- Closes the bottom of a sludge pump's oil chamber, and centres the bearing housing on the pump's cover.
- Datum: the cover's machined seat, upward positive. The cover has a bore of 80, 14.4 deep, below it.
- The housing above also has a bore of 80 and a flange of 160, held by six M6 screws on a 146 circle.
- A double face seal's lower seat, 50 across and 9 long, must be gripped over 5. Its lower end lies 15 below the housing's face. The seal's turning head is 49 across.
- Shaft: 34.95 diameter, 2200 rpm.
- Sludge at 2.5 bar below, oil above; neither may pass.
- 30 a year.

Two bores have to share one axis with the seal, so the plate is a flange with a spigot on each side, both 79.95 for the 80 bores. Each spigot has a groove for a 3 mm O-ring.

The flange is 160 × 5. With that thickness the seal's pocket bottoms 10 below the cover's seat and leaves 4.4 of floor above the cover's underside. The pocket is 50 across and 7 deep. Its lead-in takes 1 of that and the chamfer on the seat's lower edge another 1, so it grips the seat over 7 − 1 − 1 = 5; a pocket 5 deep would grip over 3, which is 2 short. The rim lies 2 below the turning head. Above the pocket the bore opens to 64, which gives the 49 head room to turn in oil. The shaft passes through 38 with 1.5 all round. At 2.5 bar the sludge pushes up with 0.25 × π/4 × 80² = 1.3 kN, which the flange passes to the housing.

It is turned from 316. The upper spigot and the seal's pocket are cut in one chucking, so the seal runs true to the housing. The lower spigot and the six 6.6 holes follow.

The part in CadQuery (millimetres):

```python
"""Seal plate."""

import math
import cadquery as cq

LEAD = 1  # lead-in chamfer
O_RING = 3
SQUEEZE = 0.2
PIN_PLAY = 0.05
CLEAR = {3: 3.4, 4: 4.5, 5: 5.5, 6: 6.6, 8: 9, 10: 11, 12: 13.5, 16: 17.5}
COVER_T = 15
COVER_SPOT = 0.6
SEAL_PLATE_T = 5
SEAL_PLATE_RISE = 10
PUMP_FLANGE = 160
PUMP_PCD = 146
PUMP_SPIGOT = 80
FACE_SEAL_D = 50
FACE_SEAL_Z = -15
SEAT_POCKET = 7  # 5 of grip, 1 of lead-in and 1 for the chamfer on the seat's lower edge


def polar(radius, angle, centre=(0, 0)):
    return centre[0] + radius * math.cos(math.radians(angle)), centre[1] + radius * math.sin(math.radians(angle))


def ring_of(pcd, count, start=0):
    return [polar(pcd / 2, start + 360 * k / count) for k in range(count)]


def ring_groove(spigot, near, far, play=PIN_PLAY):
    """Corners of an O-ring's groove in a spigot."""
    floor = spigot - 2 * O_RING * (1 - SQUEEZE)
    return [(spigot - play, near), (floor, near), (floor, far), (spigot - play, far)]


def turned(*corners):
    """A solid turned about Z, from the corners (diameter, z) or (diameter, z, chamfer) of its half section."""
    points, out = [cq.Vector(c[0] / 2, c[1]) for c in corners], []
    for k, (p, c) in enumerate(zip(points, corners)):
        out += [p + (points[(k + step) % len(points)] - p).normalized() * c[2] for step in (-1, 1)] if len(c) > 2 else [p]
    return cq.Workplane("XZ").polyline([(p.x, p.y) for p in out]).close().revolve(360, (0, 0), (0, 1))


PUMP_BOLTS = ring_of(PUMP_PCD, 6, 30)
SEAL_RINGS_Z = (-6, SEAL_PLATE_T + SEAL_PLATE_RISE / 2)


def make_seal_plate():
    spigot, foot, top, seat = PUMP_SPIGOT - PIN_PLAY, COVER_SPOT - COVER_T, SEAL_PLATE_T + SEAL_PLATE_RISE, SEAL_PLATE_T + FACE_SEAL_Z
    lower, upper = (ring_groove(PUMP_SPIGOT, z - 2.1, z + 2.1) for z in SEAL_RINGS_Z)
    # the oil chamber's floor
    plate = turned((38, foot, 0.5), (spigot, foot, LEAD), *lower, (spigot, 0), (PUMP_FLANGE, 0, 0.5), (PUMP_FLANGE, SEAL_PLATE_T, 0.5), (spigot, SEAL_PLATE_T), *upper, (spigot, top, LEAD),
                   (64, top, LEAD), (64, seat + SEAT_POCKET), (FACE_SEAL_D, seat + SEAT_POCKET, LEAD), (FACE_SEAL_D, seat), (38, seat))
    return (
        plate.copyWorkplane(cq.Workplane("XY", origin=(0, 0, SEAL_PLATE_T)))
        .pushPoints(PUMP_BOLTS)
        .hole(CLEAR[6])
    )


result = make_seal_plate()
```
